Five leads and tubes, 5 to 6 mm each and 27 mm across as a bundle, have to climb from a robot's base to the flexible conduit above it. I'd like you to design the rigid length between.

It stands in a socket with a 45.2 bore, 50 deep, where two M5 set screws press on it at 20 and 40 above the base. At 435 above the base it ends in a coupler with a 45.3 bore that slips 16 over it and is also held by set screws. The coupler narrows to 34 inside. The moving conduit may tug sideways at the top; allow 50 N. It is in plain view, indoors. 120 a year.

Both ends want a 45 mm round, and the bundle wants a smooth way inside, so this is plain steel tube, 45 x 2, sawn to 435 mm and coated black. Its ends lie hidden in socket and coupler, so they are deburred, which also saves the leads, and left bare. A coat 0.06 to 0.1 thick would add 0.12 to 0.2 to the diameter, and the socket's 45.2 bore leaves only 0.2. Mask the lowest 50 mm and the top 16 mm before coating, and choose tube that measures no more than 45.1 there, since precision tube of this size may run 0.2 over.

The 41 mm bore is wider than the coupler's 34, so the tube never pinches the bundle.

A 50 N tug acts 385 mm above the socket: 19,250 N mm on a section modulus of 2,780 mm³ is 7 MPa. The tube itself bends less than 0.1 mm. Steel also stands up to the set screws, which would dent a soft aluminium tube. The tube needs no holes, so it can be turned to any angle in its socket.

The model, in CadQuery:

```python
"""Riser."""

import cadquery as cq

TABLE_Z = 680
ADAPTER_T = 15
FLANGE_T = 16
FLANGE_Z = TABLE_Z + ADAPTER_T
RISER_D = 45
RISER_WALL = 2
RISER_TOP_Z = 1146

riser = (
    cq.Workplane("XY")
    .circle(RISER_D / 2)
    .circle(RISER_D / 2 - RISER_WALL)
    .extrude(RISER_TOP_Z - FLANGE_Z - FLANGE_T)
)

result = riser
```
